Datum: the floor under the middle of the robot's wheel axle; x outward, y along the robot, z up, in mm.
- Closes one side of a hospital robot's base, from about z 40 to z 230.
- Meets the front cover's end at x 196, y -218, and the rear cover's end at x 195, y 232.
- Must not stand out beyond the deck above, x 225.
- Behind it turns the drive wheel. The brake reaches x 201 as low as z 35, and its cable anchor x 207 at y 45, z 145. The wheel rises 14 at a sill.
- Ledges at z 134 and z 226 will be attached to its inner face to carry it.
- White, smooth, wiped daily, and bumped by trolleys and shoes.
- 600 a year, half of them for each side.

At 600 a year a large, shallow, smooth cover suits vacuum forming: one male tool, against a two-sided mould for injection. I take white ABS, so a scratch shows no other colour, with a 2.6 mm wall.

The form is only 25.5 mm deep, from x 197 to 222.5, and open at top and bottom, so it lifts straight off the tool. A slight bulge, radius 3,700 mm, stiffens the long face, and its edges are rounded at 8 mm. The ends slope back from x 216.5 at y ±210 to x 197 at y ±234, where they meet the neighbouring covers. Below z 90 the face tucks in by 12 mm, away from shoes.

Inside, about 12 mm remain to the cable anchor, and about 7 mm to the brake at the lower edge. Front and rear halves are mirror images, so the same piece, turned round, fits the other side and one tool serves both.

CAD program (FreeCAD, mm):

```python
"""Side cover."""

import math
import FreeCAD as App
import Part
from FreeCAD import Vector

BASE_BOTTOM = 40
BASE_TOP = 230
SIDE_X, SIDE_R, SIDE_WALL, SIDE_EDGE_R = 222.5, 3700, 2.6, 8
SIDE_RIM, SIDE_KNEE, SIDE_TUCK = (197, 234), (216.5, 210), (90, 12)


def side_body(inset):
    """The left side cover's bulge: curved in plan, cut back at both ends and tucked in below."""
    (rim_x, rim_y), (knee_x, knee_y), (tuck_z, tuck) = SIDE_RIM, SIDE_KNEE, SIDE_TUCK
    bottom = BASE_BOTTOM - 20
    back_x = rim_x - 12

    # where the slanted end meets the curved side and the back
    slant = math.hypot(rim_y - knee_y, knee_x - rim_x)
    nx, ny = (rim_y - knee_y) / slant, (knee_x - rim_x) / slant
    centre_x = SIDE_X - SIDE_R
    d = nx * (knee_x - centre_x) + ny * knee_y - inset
    h = math.sqrt((SIDE_R - inset) ** 2 - d ** 2)
    end_x, end_y = centre_x + nx * d + ny * h, ny * d - nx * h
    back_y = (nx * (knee_x - back_x) + ny * knee_y - inset) / ny

    p1 = Vector(back_x, -back_y, bottom)
    p2 = Vector(end_x, -end_y, bottom)
    p3 = Vector(end_x, end_y, bottom)
    p4 = Vector(back_x, back_y, bottom)
    profile = Part.Wire([
        Part.LineSegment(p1, p2).toShape(),
        Part.Arc(p2, Vector(SIDE_X - inset, 0, bottom), p3).toShape(),
        Part.LineSegment(p3, p4).toShape(),
        Part.LineSegment(p4, p1).toShape(),
    ])
    body = Part.Face(profile).extrude(Vector(0, 0, BASE_TOP))

    # tuck below
    rise = tuck_z - BASE_BOTTOM
    tuck_x = SIDE_X - inset * math.hypot(rise, tuck) / rise
    low_x = tuck_x - tuck_z * tuck / rise
    high_z = tuck_z + 30
    high_x = tuck_x + 30 * tuck / rise
    wedge = Part.Face(Part.makePolygon([
        Vector(low_x, -300, 0),
        Vector(high_x, -300, high_z),
        Vector(high_x, -300, 0),
        Vector(low_x, -300, 0),
    ])).extrude(Vector(0, 600, 0))
    body = body.cut(wedge)

    edges = [e for e in body.Edges
             if all(v.X > rim_x for v in e.Vertexes)
             and BASE_BOTTOM - 19 < e.CenterOfMass.z < BASE_TOP]
    return body.makeFillet(SIDE_EDGE_R - inset, edges)


box = Part.makeBox(50, 600, BASE_TOP - BASE_BOTTOM, Vector(SIDE_RIM[0], -300, BASE_BOTTOM))
cover = side_body(0).common(box).cut(side_body(SIDE_WALL))

result = cover.removeSplitter()
Part.show(result)
```
